A three-phase 100 kVA transformer core has three upright limbs at 250 mm pitch, and this part joins their ends, once at the top and once at the bottom, carrying a peak flux of 16.3 mWb at 50 Hz. Each limb is built of strips 120, 100, 80, 60 and 40 mm wide, reaching 17, 37, 48, 54 and 59 mm to either side of the core's middle plane. The outer limbs end in 45° cuts, longer on the outside, and the middle limb in a 90° point. Padded steel channels press on both flat sides, in oil. 600 a year.

The flux that leaves one limb must cross to the others without crowding, so the yoke repeats the limbs' five strip widths and steps. That gives 10,960 mm² gross. With about 4% lost between sheets, the flux density is 1.55 T, clear of saturation.

Grain-oriented steel carries flux well only along its length. The ends are therefore cut at 45°, so the flux turns the corner at the joint and runs with the grain on both sides. A 90° notch, as deep as half the strip, takes the middle limb's point. The widest strips are 620 mm long on their outer edge.

Sheets are 0.3 mm thick to hold down eddy currents. They are sheared from strip, which needs no press tool for each width, and stacked. The side channels clamp them, so no bolt hole interrupts the flux.

The model, in FreeCAD:

```python
"""Yoke."""

import FreeCAD as App
import Part
from FreeCAD import Vector

PACKETS = ((120, 17), (100, 37), (80, 48), (60, 54), (40, 59))
LIMB_PITCH = 250


def stacked(strip):
    """Packets of strips; strip gives the corners of one from half its width."""
    packets = []
    for wide, half in PACKETS:
        points = [Vector(px, -half, pz) for px, pz in strip(wide / 2)]
        face = Part.Face(Part.makePolygon(points + points[:1]))
        packets.append(face.extrude(Vector(0, 2 * half, 0)))
    return packets[0].multiFuse(packets[1:]).removeSplitter()


x = LIMB_PITCH
result = stacked(lambda h: [(-x - h, -h), (x + h, -h), (x - h, h), (h, h), (0, 0), (-h, h), (h - x, h)])
Part.show(result)
```
